- Stiffener inside a soft prosthetic fingertip, like the bone in a finger. It ties the tip to a steel hinge.
- Datum: root of the hinge's stub, X along the fingertip.
- Stub: 11 mm long, 5.6 mm wide, 4 mm high, with a 2 mm cross hole at x = 7.5. A pin 8 mm long is held in that hole.
- Fingertip: silicone, 32 mm long, 13.8 mm wide and 12.5 mm high. It is stretched on from the front and must be held by its own 2.5 mm rear lip. Leave at least 1.5 mm of silicone at the sides and 4 mm at the end.
- Load: 30 N across the tip at x = 25, backward or sideways.
- Rain and sweat, −20 to 50 °C.
- Quantity: 800 a year.

The silicone needs a firm inside and a shoulder to snap behind. PA12 is stiff enough, and sintering forms the blind pocket without a tool. It is built upright, so both pocket sizes lie in the build plane.

The body starts at x = 2.5, where its square rear face holds the fingertip's lip, and ends in a dome at x = 27. It is 8.6 mm wide and 7.2 mm high, which leaves about 2 mm or more of silicone at the sides and 5 mm at the end. It tapers forward of the stub.

The pocket is 5.75 by 4.15 mm, 0.15 mm over the stub, and runs 0.3 mm past its end. The walls are about 1.4 mm thick. Just past the stub, where the pocket is still open, 30 N × 14 mm backward over about 54 mm³ gives 8 MPa.

The cross hole is 2.3 mm, an easy fit on the pin. The 8 mm pin lies inside the core's width, and the silicone covers both its ends.

The model, in build123d:

```python
"""Core."""

import math
from bisect import bisect
from itertools import accumulate
from build123d import *

PLAY = 0.3  # sintered faces that move
FIT = 0.15  # sintered pockets that hold
PIN_D = 2
STEEL_W = 5.6
STUB_L = 11
STUB_H = 4
STUB_PIN_X = 7.5
TIP_SIZE = {"long": (37, 14, 12.5), "medium": (32, 13.8, 12.5), "short": (27, 12, 11.5), "thumb": (32, 15.2, 12.5)}
TIP_LIP = 2.5
TIP_END_WALL = 5
CORE_W, THUMB_CORE_W, CORE_H = 8.6, 11, 7.2


def section(x, y0, y1, z0, z1, n, mid, relief=None, bead=0.0):
    """The outline across X at x. n: 2 an ellipse, 6 nearly square; (above, below) if they differ. relief(x, y) raises its top.
    bead: the height of a round bead under its widest line."""
    y, half, edges = (y0 + y1) / 2, (y1 - y0) / 2, []
    for high, power in zip((z1 - mid, z0 + bead - mid), n if isinstance(n, tuple) else (n, n)):
        turns = [k * math.pi / 400 for k in range(401)]
        rise = [abs(math.sin(t)) ** (2 / power) if 0 < k < 400 else 0 for k, t in enumerate(turns)]
        fine = [Vector(x, y + half * math.copysign(abs(math.cos(t)) ** (2 / power), math.cos(t)), mid + high * r) for t, r in zip(turns, rise)]
        run = [0, *accumulate((b - a).length for a, b in zip(fine, fine[1:]))]
        raised = relief and high > 0
        count = 42 if raised else 14
        spots = [(bisect(run, s := run[-1] * k / count) - 1, s) for k in range(1, count)]
        points = [fine[0], *(fine[i] + (fine[i + 1] - fine[i]) * ((s - run[i]) / (run[i + 1] - run[i])) for i, s in spots), fine[-1]]
        if raised:
            points = [p + Vector(0, 0, relief(x, p.Y) * ((p.Z - mid) / high) ** 2) for p in points]
        step = min(run[-1] / count, 2 * abs(points[1].Z - mid))
        ways = [Vector(0, 0, math.copysign(step, way * high)) for way in (1, -1)]
        edges.append(Edge.make_spline(points, ways, parameters=list(range(count + 1)), scale=False))
    if bead:
        sides = [Edge.make_three_point_arc((x, edge, mid), (x, edge + out * bead / 3, mid - bead / 2), (x, edge, mid - bead)) for edge, out in ((y0, -1), (y1, 1))]
        edges = [edges[0], sides[0], Pos(0, 0, -bead) * edges[1], sides[1]]
    return Wire(edges)


def rounded(row, depth, how):
    """Rows that close an end over depth: a "dome", a "barrel" about Y, or "flat" with an edge of that radius."""
    x, y0, y1, z0, z1, n, mid = row
    y, out = (y0 + y1) / 2, []
    for f in (0.12, 0.2, 0.3, 0.4, 0.5, 0.6, 0.7, 0.8, 0.87, 0.93, 0.97, 0.99, 1):
        fy, fz = {"dome": (f, f), "barrel": (1, f), "flat": (1, 1)}[how]
        edge = abs(depth) * (1 - f) * (how == "flat")
        out.append((x + depth * (1 - math.sqrt(1 - f * f)), y + (y0 - y) * fy + edge, y + (y1 - y) * fy - edge,
                    mid + (z0 - mid) * fz + edge, mid + (z1 - mid) * fz - edge, n, mid))
    return out


def even(rows, count):
    """Rows at even steps, on curves that pass through the given ones and never overshoot them."""
    flat = [(*r[:5], *(r[5] if isinstance(r[5], tuple) else (r[5], r[5])), r[6]) for r in rows]
    steps = [math.hypot(b[0] - a[0], max(abs(v - u) for u, v in zip(a[1:5], b[1:5]))) for a, b in zip(flat, flat[1:])]
    rates = [[(v - u) / h for u, v in zip(a, b)] for a, b, h in zip(flat, flat[1:], steps)]
    slopes = [rates[0], *([2 * p * q / (p + q) if p * q > 0 else 0 for p, q in zip(a, b)] for a, b in zip(rates, rates[1:])), rates[-1]]
    out = []
    for i in range(count):
        s, k = i * sum(steps) / (count - 1), 0
        while k < len(steps) - 1 and s > steps[k]:
            s, k = s - steps[k], k + 1
        t, h = s / steps[k], steps[k]
        r = [(1 + 2 * t) * (1 - t) ** 2 * a + t * (1 - t) ** 2 * h * p + t * t * (3 - 2 * t) * b + t * t * (t - 1) * h * q
             for a, b, p, q in zip(flat[k], flat[k + 1], slopes[k], slopes[k + 1])]
        out.append((*r[:5], (r[5], r[6]), r[7]))
    return out


def body(rows, start=None, end=None, count=22, relief=None, bead=0.0, twist=lambda x: 0):
    """A smooth solid along X. start, end: (depth, kind) rounds that end; None cuts it square. twist(x) turns each section about X."""
    first = rounded(rows[0], *start) if start else rows[:1]
    last = rounded(rows[-1], -end[0], end[1])[::-1] if end else rows[-1:]
    return Solid.make_loft([Rot(twist(r[0]), 0, 0) * section(*r, relief, bead) for r in even([*first, *rows[1:-1], *last], count)])


def core_body(size):
    length, w, h = TIP_SIZE[size][0] - TIP_END_WALL, (THUMB_CORE_W if size == "thumb" else CORE_W) / 2, CORE_H / 2
    return body([(TIP_LIP, -w, w, -h, h, 4.5, 0), (STUB_L + 1, -w, w, -h, h, 4.5, 0), (length, 0.8 - w, w - 0.8, 0.4 - h, h - 1.4, 2.4, -0.5)],
                end=(3.5, "dome"), count=18)


size = "medium"

skin = core_body(size)
with BuildPart() as part:
    add(skin)
    Box(2 * (STUB_L + PLAY), STEEL_W + FIT, STUB_H + FIT, mode=Mode.SUBTRACT)
    with Locations(Pos(STUB_PIN_X, 0, 0) * Rot(90, 0, 45)):
        Hole((PIN_D + PLAY) / 2)

result = part.part
```
